A spring balancer helps a robot's shoulder carry its load. This rod links the piston inside the balancer to the rod end on the arm.

Distances run from the piston's seat face, along the rod.
- Piston: hole M30×2 behind the face, 34 deep in all and open at the far side; the first 5 mm are bored out to 32.
- Rod end: its face lies at 412. Hole M30×2, 42 deep, with the first 5 mm bored out to 32.
- Two PTFE-lined bushes of 40 bore and a wiper for 40 guide the rod. Over the 164 mm stroke they sweep from 42 to 370.
- Pull: up to 18 kN, rising and falling with every arm movement.
- Outside the wiper there is dust and weld spatter.
- 1,200 a year.

The rod must slide for years in dry bushes while grit settles on it, so the surface decides more than the strength. I take 42CrMo4 bright bar, turn and thread the ends, mill two flats for a spanner, then induction harden, grind and hard chrome the middle.

The sliding part is 39.92 mm, 0.08 under the bushes' bore, and keeps that size up to 378, 8 mm past the wiper's furthest point, so no step enters a bush or the wiper as the arm moves.

Each end steps down to M30×2. The shoulder seats square on its neighbour, and the 32 mm counterbores clear the end of the thread. At the piston the thread is 34 long and ends flush with the far side. At the rod end it is 38 long, which leaves 4 mm before the bottom, so the shoulder always seats first.

At the thread's core, 27.5 mm, 18 kN gives 30 MPa. That is low enough for a load that repeats with every cycle.

Both threads are set with thread locker and must be drawn up hard against their shoulders, or the changing pull works them loose. A grip on the round would mar the chrome, so the rod has two flats for a spanner, 36 mm across, from 380 to 400. The wiper comes no further than 370, so they stay outside it. At assembly, though, the bushes and the wiper slide on over them. The flats therefore lie in a neck of 38.8 mm, from 379 to 401, which sinks their edges 0.56 mm under the sliding surface, and the rod is chamfered at both ends of the neck.

The part in FreeCAD (millimetres):

```python
"""Balancer rod. Its piston end is at z = 0, and the piston's seat face at z = 34."""

import FreeCAD as App
import Part
from FreeCAD import Vector

PIN_D = 40
EDGE = 0.5  # chamfer on every turned edge


def stepped(steps):
    """The (radius, z) line of such steps, with each projecting edge chamfered."""
    line = []
    for k, (d, z0, z1) in enumerate(steps):
        r = d / 2
        before, after = ((d - steps[j][0]) / 2 if 0 <= j < len(steps) else 9 for j in (k - 1, k + 1))
        line += [(r - EDGE, z0), (r, z0 + EDGE)] if before > EDGE else [(r, z0)]
        line += [(r, z1 - EDGE), (r - EDGE, z1)] if after > EDGE else [(r, z1)]
    return line


def turned(steps):
    outside = stepped(steps)
    profile = [(0, outside[0][1])] + outside + [(0, outside[-1][1])]
    points = [Vector(r, 0, z) for r, z in profile]
    face = Part.Face(Part.makePolygon(points + points[:1]))
    return face.revolve(Vector(0, 0, 0), Vector(0, 0, 1), 360)


ROD_THREAD = 30
ROD_SHOULDER = 446
ROD_FLATS, SPANNER = (414, 434), 36  # outside the wiper at every stroke
ROD_NECK, ROD_NECK_D = (413, 435), 38.8  # sinks the flats' edges, as bushes and wiper slide on over them
BALANCER_ROD = (
    (ROD_THREAD, 0, 34),
    (PIN_D - 0.08, 34, ROD_NECK[0]),
    (ROD_NECK_D, *ROD_NECK),
    (PIN_D - 0.08, ROD_NECK[1], ROD_SHOULDER),
    (ROD_THREAD, ROD_SHOULDER, ROD_SHOULDER + 38),
)


def make_balancer_rod():
    rod = turned(BALANCER_ROD)
    # spanner flats
    depth = (PIN_D - SPANNER) / 2
    for y in (SPANNER / 2, -PIN_D / 2):
        rod = rod.cut(Part.makeBox(PIN_D, depth, ROD_FLATS[1] - ROD_FLATS[0], Vector(-PIN_D / 2, y, ROD_FLATS[0])))
    return rod


result = make_balancer_rod()
Part.show(result)
```
